- The lower end piece of a boom strut. It links the clamp that grips two spring rods to a tilting hinge at the mast.
- Datum: the clamp's rod-side end, on its flat underside. The clamp is 84 mm long, with screw holes at 18 and 66 mm. M8 screws reach 15 mm below the underside.
- Beside the flat, the clamp bulges 1 mm downward from 13.4 mm either side of the centre line.
- The hinge pin is 8 mm thick, 140 mm from the datum and 12.5 mm below the underside. It passes through a fin 10 mm thick, whose furthest corner sweeps 22 mm from the pin. Behind the fin, a 22 mm barrel comes within 19 mm of the pin.
- 3 kN acts at the pin, pushing toward the clamp, up to 60 degrees off the clamp's long axis as the rods bow.
- Salt spray; 1,500 a year.

The flat between the clamp's bulges is 26.8 mm wide, so 25 mm square aluminium bar seats on it, and the pin falls at the bar's mid-height. The bar is sawn, slotted, drilled, tapped and anodised.

A 10.5 mm slot gives the fin 0.25 mm a side and leaves cheeks of 7.25 mm. Its round end lies 30 mm from the pin, beyond the fin's 22 mm sweep. The nose ends 13 mm past the pin: its corners sweep 18 mm and miss the barrel by 1 mm.

Two M8 holes run right through the bar, and the screws engage 15 mm, nearly two diameters. The weakest section is at the hole nearer the pin: 2,600 N × 74 mm over 1,771 mm³ gives 109 MPa, plus 4 MPa of compression, under half the alloy's yield of about 240 MPa. The pin's 8.2 mm hole is drilled through both cheeks in one pass, so they line up.

The model, in OpenSCAD:

```openscad
// Fork.

$fn = 96;

eps = 0.01;

M8 = 8;
PIVOT_HOLE = 8.2;
PLATE_L = 84;
CLAMP_PITCH = 48;
CLAMP_HOLES = [for (side = [-1, 1]) (PLATE_L + side * CLAMP_PITCH) / 2];
FORK_BAR = 25;
FORK_REACH = 140;
FORK_NOSE = 13;
FORK_SLOT_L = 30;
FORK_SLOT_W = 10.5;

module slot(length, width) {
    hull()
        for (side = [-1, 1])
            translate([side * (length - width) / 2, 0])
                circle(d = width);
}

module fork() {
    difference() {
        translate([0, -FORK_BAR / 2, -FORK_BAR])
            cube([FORK_REACH + FORK_NOSE, FORK_BAR, FORK_BAR]);

        translate([FORK_REACH, 0, -FORK_BAR - eps])
            linear_extrude(FORK_BAR + 2 * eps)
                slot(2 * FORK_SLOT_L, FORK_SLOT_W);

        translate([FORK_REACH, 0, -FORK_BAR / 2])
            rotate([90, 0, 0])
                cylinder(d = PIVOT_HOLE, h = FORK_BAR + 2 * eps, center = true);

        for (x = CLAMP_HOLES)
            translate([x, 0, -FORK_BAR - eps])
                cylinder(d = M8, h = FORK_BAR + 2 * eps);
    }
}

fork();
```
